- Seals the flat cover of a robot's hollow upper arm against coolant mist and splashes. There is some grease inside.
- The arm's rim and the cover share one outline: an arc of radius 82 about the origin, an arc of radius 65 about a point 305 along x, and the tangents between them.
- The rim's wall is 7 wide, with screw bosses 12.9 across at the rim, centred 8 in from the outline.
- M4 cover screws: x 20, y ±72.9; x 150, y ±65.6; x 285, y ±58.1; and on the x axis at −74 and 362.
- Cable fittings pass through the cover on the x axis at 85 and 225, and need the middle open.
- The cover comes off for service and goes back on the same seal. 40 arms a year.

NBR stands both coolant and grease. It is cut from 1 mm sheet by laser, as 40 a year don't pay for a die. The screws squeeze it to about 0.8, enough to fill the marks of milling on the rim.

Outside, it follows the shared outline, 452 long and 164 wide, so a fitter sees at once whether it lies true. Inside, the opening runs parallel at 13 from the edge. A band only as wide as the 7 mm wall would break open at the screws, whose holes reach 10.25 in. At 13 wide, 2.75 mm of rubber is left inside each hole and 5.75 outside, so the ring stays whole and the screws hold it in place.

The eight holes are 4.5 across. The open middle keeps clear of both cable fittings.

The model, in CadQuery:

```python
"""Upper arm gasket."""

import math
import cadquery as cq

CLEARANCE = {3: 3.4, 4: 4.5, 5: 5.5, 6: 6.6, 8: 9, 10: 11, 12: 14}

RUBBER = (1, 0.8)
UPPER_ARM_LENGTH = 305
ARM_ROOT_R = 82
ARM_TIP_R = 65
ARM_BOSS_INSET = 8
ARM_TAPER = (ARM_ROOT_R - ARM_TIP_R) / UPPER_ARM_LENGTH
ARM_BOSSES = [(x, s * (ARM_ROOT_R - ARM_TAPER * x - ARM_BOSS_INSET)) for x in (20, 150, 285) for s in (-1, 1)] + [(ARM_BOSS_INSET - ARM_ROOT_R, 0), (UPPER_ARM_LENGTH + ARM_TIP_R - ARM_BOSS_INSET, 0)]


def stadium(x0, r0, x1, r1):
    """Two circles on the x axis and the tangents between them."""
    sin = (r0 - r1) / (x1 - x0)
    a, b, c, d = [(x + r * sin, side * r * math.sqrt(1 - sin**2)) for x, r, side in ((x0, r0, -1), (x1, r1, -1), (x1, r1, 1), (x0, r0, 1))]
    return (
        cq.Workplane("XY")
        .moveTo(*a)
        .lineTo(*b)
        .threePointArc((x1 + r1, 0), c)
        .lineTo(*d)
        .threePointArc((x0 - r0, 0), a)
        .close()
    )


def arm_outline(inset=0):
    return stadium(0, ARM_ROOT_R - inset, UPPER_ARM_LENGTH, ARM_TIP_R - inset)


stock = RUBBER

opening = arm_outline(ARM_BOSS_INSET + 5).extrude(stock[0])
screw_holes = cq.Workplane("XY").pushPoints(ARM_BOSSES).circle(CLEARANCE[4] / 2).extrude(stock[0])

result = arm_outline().extrude(stock[0]).cut(opening).cut(screw_holes)
```
